- Datum: the face where the flange seats on the carriage, on the screw's axis.
- Lead screw: Tr6x1, right-handed, rolled stainless steel, 6 mm over a 4.7 mm root, in PTFE grease.
- Carriage: bore 10.4 mm across and 8.5 mm deep; around it a round-ended pocket 24.4 × 11.4 mm, 2 mm deep. Two M3 threads 16.5 mm apart on the pocket's long axis.
- Fit: the part must float 0.2 mm each way until its screws are tight, then accept about 0.1 mm of radial error on the screw.
- Room: part and screw heads, which are 1.65 mm high and 5.7 mm across, may stand 3 mm out of the pocket.
- Duty: turns the screw's rotation into the carriage's travel; 48 N running, 110 N peak, either way. Dry indoor air with fine dust.
- Quantity: 3,000 a year.

Brass C360 runs well on greased stainless steel and cuts a clean small thread. The nut is turned and threaded from bar in one chucking, so thread and seating face stay square. The flange's outline and holes are milled afterwards.

An 8 mm body and a 3 mm flange give 9.6 mm of full thread between the end chamfers. Each turn bears on about 7.85 mm², so 48 N presses at 48 / (7.85 × 9.6) = 0.64 MPa.

The thread is 6.3 mm over a 5.1 mm bore. Its flanks touch before crests or roots, with 0.13 mm of radial room for misalignment. The price is 0.07 mm of backlash.

The flange is 23 × 11 mm with round ends. Its 3.4 mm holes and the 10 mm body allow the 0.2 mm float. Each hole has 1.55 mm of metal to the flange's end. Flange and heads stand 2.65 mm out of the pocket.

CAD program (CadQuery, mm):

```python
"""Nut. The flange stands on z = 0, and the body points down."""

import math
import cadquery as cq

EDGE = 0.2
LEAD_IN = 0.3
M3_CLEAR = 3.4
FLANGE_W, FLANGE_H, NUT_HOLE_SPAN = 23, 11, 16.5
FLANGE_T, NUT_D, NUT_L = 3, 10, 8
NUT_BORE, NUT_MOUTH, NUT_ROOT_D, NUT_ROOT_W = 5.1, 6.5, 6.3, 0.34
LEAD = 1
FLANK = 15


def tan(degrees):
    return math.tan(math.radians(degrees))


def turned(profile):
    """A solid of revolution about z, through points (radius, z)."""
    return cq.Workplane("XZ").polyline(profile).close().revolve(360, (0, 0, 0), (0, 1, 0))


def thread_groove(root_r, open_r, root_w, length):
    """A right-handed 30 degree trapezoidal groove, rising from z = 0."""
    open_w = root_w + 2 * abs(open_r - root_r) * tan(FLANK)
    path = cq.Wire.makeHelix(LEAD, length, root_r)
    return (
        cq.Workplane("XZ")
        .polyline([(root_r, -root_w / 2), (open_r, -open_w / 2), (open_r, open_w / 2), (root_r, root_w / 2)])
        .close()
        .sweep(cq.Workplane(obj=path), isFrenet=True)
    )


body, bore, mouth = NUT_D / 2, NUT_BORE / 2, (NUT_MOUTH - NUT_BORE) / 2
groove = thread_groove(NUT_ROOT_D / 2, bore - 0.1, NUT_ROOT_W, NUT_L + FLANGE_T + 2 * LEAD)

result = (
    cq.Workplane("XY")
    .slot2D(FLANGE_W, FLANGE_H)
    .extrude(FLANGE_T)
    .faces(">Z")
    .edges()
    .chamfer(EDGE)
    .union(turned([(0, -NUT_L), (body - LEAD_IN, -NUT_L), (body, LEAD_IN - NUT_L), (body, 0), (0, 0)]))
    .cut(turned([(0, FLANGE_T), (bore + mouth, FLANGE_T), (bore, FLANGE_T - mouth), (bore, mouth - NUT_L), (bore + mouth, -NUT_L), (0, -NUT_L)]))
    .cut(cq.Workplane("XY").rarray(NUT_HOLE_SPAN, 1, 2, 1).circle(M3_CLEAR / 2).extrude(FLANGE_T))
    .cut(groove.translate((0, 0, -NUT_L - LEAD)))
)
```
